The front of a drone's camera ball holds two windows and sheds the 4.1 W of the cameras and their motion sensor into air of up to 40 °C. From the ball's centre, forward and up, the camera plate's front face is at 26 mm, and this part is screwed to it at four points, 23 mm to each side and 26 mm up and down. A sponge gasket seals its rim in the same plane. The zoom lens is 22 mm across, 15 mm up, and ends at 39 mm forward, behind a window of 25 x 1.5 mm. The thermal lens is 14 mm across, 21 mm down, and ends at 37 mm, behind one of 18 x 1.5 mm. The ball tilts inside a yoke that leaves a sphere of 53 mm radius between cheeks 66 mm apart. Rain must stay out. The year's need is 150.

The heat has to leave through this wall, so it is metal. I chose A356, investment-cast: the process gives a thin double-curved shell with its bosses at 150 a year, and only the seats and holes are milled.

The outside has a 52 mm radius and is 64 mm wide, which leaves 1 mm to the yoke all round. The wall is 2 mm, with 0.8 mm fillets inside for the casting.

Heat comes in by two ways: the four screw bosses, and the zoom window's boss, which I carry back to the camera plate. Its end touches the plate over about 270 mm². The temperature rise is still to be tested.

The windows are glued on ledges 1.2 mm wide, at 40 and 38 mm forward, 1 mm ahead of the lenses. Their mouths flare by 25° to keep the rims out of view. The screws sit in 5 mm spotfaces, below the ball's surface, so nothing catches as it tilts. Their 2.5 mm holes come out inside the gasket, and rain that gathers in the spotfaces can creep in under dry heads. So each of the four heads is bedded in neutral-cure silicone sealant when the face is screwed on; this kind gives off no acid that would attack the aluminium. Whoever takes the face off cleans the spotfaces and beds the heads afresh.

The model, in CadQuery:

```python
"""Ball face."""

import math
import cadquery as cq

SIDES = (1, -1)
CLEAR = {2.2: 2.5, 2.5: 2.9, 3: 3.4, 4: 4.5, 5: 5.5, 6: 6.6, 10: 11}
BOND = 0.2  # play of a bonded round seat, on the diameter
BALL_R = 52
BALL_WALL = 2
DRUM_Y = 32
FACE_X = 26
CAST_FILLET = 0.8
WINDOWS = {"zoom": (15, 25, 40), "thermal": (-21, 18, 38)}  # height, diameter, x of the seat
FACE_SCREW = (23, 26)
FACE_SEAT = 29
FACE_SPOT = 5
GLASS_T = 1.5
WINDOW_LEDGE = 1.2
BEZEL_FLARE = 25


def corners(x, y):
    return [(a * x, b * y) for a in SIDES for b in SIDES]


def rods(d, start, end, points):
    """Cylinders along X from start to end, at points of (y, z)."""
    return cq.Workplane("YZ").workplane(offset=start).pushPoints(points).circle(d / 2).extrude(end - start)


FACE_SCREWS = corners(*FACE_SCREW)


def drum(inset):
    """The ball between its cheeks."""
    across = cq.Plane(origin=(0, 0, 0), xDir=(-1, 0, 0), normal=(0, 1, 0))
    cheeks = cq.Workplane("XY").box(3 * BALL_R, 2 * (DRUM_Y - inset), 3 * BALL_R)
    return cq.Workplane(across).sphere(BALL_R - inset).intersect(cheeks)


def bezel(kind, more, start):
    """The room for a window and its flared mouth, or a boss so much larger all round."""
    z, d, seat = WINDOWS[kind]
    r, glass = (d + BOND) / 2 + more, seat + GLASS_T
    mouth = r + (BALL_R + 1 - glass) * math.tan(math.radians(BEZEL_FLARE))
    return (
        cq.Workplane("XZ")
        .polyline([(start, r), (glass, r), (BALL_R + 1, mouth), (BALL_R + 1, 0), (start, 0)])
        .close()
        .revolve(360, (0, 0, 0), (1, 0, 0))
        .translate((0, 0, z))
    )


def ball_dome(bosses):
    """The face as a shell with its bosses, before any hole."""
    beyond = (
        cq.Workplane("XY")
        .box(BALL_R + 1 - FACE_X, 2 * BALL_R, 2 * BALL_R, centered=(False, True, True))
        .translate((FACE_X, 0, 0))
    )
    room = (
        drum(BALL_WALL)
        .faces("|Y").edges().fillet(CAST_FILLET)
        .intersect(beyond)
        .cut(rods(FACE_SPOT + 3.4, FACE_X, BALL_R, FACE_SCREWS))
    )
    for boss in bosses:
        room = room.cut(boss)
    rims = [e for w in room.faces("%SPHERE").val().innerWires() for e in w.Edges()]
    room = room.newObject(rims).fillet(CAST_FILLET)
    return drum(0).intersect(beyond).cut(room)


def face_bosses():
    """The zoom window's boss reaches the camera plate, and takes its heat."""
    return [
        bezel("zoom", BALL_WALL, FACE_X),
        bezel("thermal", BALL_WALL, WINDOWS["thermal"][2] - BALL_WALL),
    ]


face = ball_dome(face_bosses())
for kind, (z, d, seat) in WINDOWS.items():
    face = face.cut(bezel(kind, 0, seat))
    face = face.cut(rods(d - 2 * WINDOW_LEDGE, FACE_X, BALL_R, [(0, z)]))

# they come out inside the gasket, so the screws' heads are bedded in silicone sealant
face = face.cut(rods(FACE_SPOT, FACE_SEAT, BALL_R + 0.5, FACE_SCREWS))
face = face.cut(rods(CLEAR[2.2], FACE_X, BALL_R + 0.5, FACE_SCREWS))

result = face
```
